In a small indoor rover a micro servo hangs upside down through a 5 mm acrylic deck, its 2 mm thick ears on top, and this part takes its two screws from below so that the deck carries no thread. From the middle of the servo's case, which is up to 23 x 12.4 mm and reaches into the part, the M2 x 10 screws stand 13.9 mm to either side along its length. The servo stalls at 0.15 N m about an upright axis, the deck's front edge curves past 24 mm ahead of the case's middle, and one piece a year is made.

Ears and deck take 7 mm of the 10 mm screws, which leaves 3 mm for thread. Aluminium sheet 3.04 mm thick uses all of it, about seven turns of M2. That is plenty: at stall, the screws see only 0.15 / 0.0278 = 5.4 N each. Two loose nuts would do as well, but they would have to be held in place beside the servo's case.

The outline and window are cut by laser from 5052 sheet. The laser also marks the centres of the two holes, which are then drilled 1.6 mm and tapped by hand: for one piece a year, a jig would cost more than the part. The window is 23.3 x 12.7 mm, so the case itself locates the plate while the screws find their threads.

Outside, it measures 34 x 18 mm with 3 mm corners. That leaves 2.1 mm of metal beyond each thread, spreads the clamping over the deck on all sides of the window, and stays more than 6 mm behind the deck's front edge.

The part in OpenSCAD (millimetres):

```openscad
// Servo plate. Takes the servo's screws, so that the deck is clamped between it and the ears and carries no thread.

$fn = 96;

servo_window = [23.3, 12.7];  // takes any maker's 9 g case
servo_plate = [34, 18, 3.04];
servo_hole_pitch = 27.8;

module rectangle_rounded(size, r) {
    offset(r = r)
        square([size[0] - 2 * r, size[1] - 2 * r], center = true);
}

linear_extrude(height = servo_plate[2])
    difference() {
        rectangle_rounded([servo_plate[0], servo_plate[1]], 3);
        rectangle_rounded(servo_window, 0.6);
        for (x = [-1, 1] * servo_hole_pitch / 2)
            translate([x, 0])
                circle(r = 1);  // tapped M2
    }
```
